Five ribbons, 144 mm over all, run over this free-turning part of an idler in a ribbon printer and have to turn it themselves, starting and stopping 600 times an hour. It runs on two ball bearings, 15 × 24 × 5 mm, one at each end of a fixed 15 mm axle, whose inner rings lie between shoulders 360.2 mm apart; the middle of the ribbons is 210 mm from the rear shoulder, and under load the free end of the axle sags by about 1.4 mm. Where the ribbons turn right round they press with 80 N, and some reach it warm from an oven at about 120 °C; with six in each machine, 360 are needed a year.

Since the ribbons must set it in motion at every print, the tube should be light. Drawn aluminium tube of 28 mm with a 3 mm wall weighs 236 mm² × 359.2 mm × 2.7 g/cm³ = 229 g; steel would weigh almost three times as much. It only needs sawing and boring at both ends.

It is stiff enough: 80 N between the bearings make about 6.9 N·m, or 6900 / 1334 mm³ = 5 MPa, and bend it by some 0.05 mm.

Each end has a seat 5 mm deep, bored 0.008 mm under 24 mm so that the outer ring sits tight in the cool tube and turns with it. It leaves 2 mm of wall. The 22 mm bore behind it forms a 1 mm shoulder for the ring, and leaves 3.5 mm all round the axle, far more than it sags. At 359.2 mm long, the tube leaves 1 mm of end play, so the two bearings are not strained against each other, cool or hot.

The hot ribbons set this length. A tube of 360 mm would have only 0.2 mm of end play. Warmed by 100 °C on an axle that is still cold, it would grow by 360 mm × 0.0000235 × 100 = 0.85 mm, 0.65 mm more than the end play, and jam the bearings. At 359.2 mm, about 0.15 mm of the 1 mm is left when the tube is hot. The seats also outgrow the steel rings by 24 mm × 0.0000115 × 100 = 0.028 mm, and the press fit alone would leave them 0.02 mm loose, so both outer rings are set in with a retaining compound good for 150 °C. To change a bearing, the end of the tube has to be heated until the compound gives.

The model, in CadQuery:

```python
"""Idler tube."""

import cadquery as cq

BEARING = {6802: (15, 17.9, 24, 5), 6002: (15, 20.4, 32, 9), 6004: (20, 27, 42, 12), 6005: (25, 32, 47, 12)}  # bore, inner ring, outside, width
HOUSING_FIT = 0.008  # lost when hot, so the rings are also set in with retaining compound
IDLER_BEARING = 6802
BEARING_W = {number: sizes[3] for number, sizes in BEARING.items()}
IDLER_D = 28
IDLER_WALL = 3
IDLER_L = 359.2  # 1 less than between the axle's shoulders: room to grow when hot
IDLER_SEATS = (0, IDLER_L - BEARING_W[IDLER_BEARING])


def housing_seat(number, start, fit=HOUSING_FIT):
    return (
        cq.Workplane("XY", origin=(0, 0, start))
        .circle((BEARING[number][2] - fit) / 2)
        .extrude(BEARING_W[number])
    )


result = (
    cq.Workplane("XY")
    .circle(IDLER_D / 2)
    .extrude(IDLER_L)
    .faces("<Z or >Z")
    .edges()
    .chamfer(0.5)
    .faces(">Z")
    .workplane()
    .hole(IDLER_D - 2 * IDLER_WALL)
)
for start in IDLER_SEATS:
    result = result.cut(housing_seat(IDLER_BEARING, start))  # housing seat 6802
```
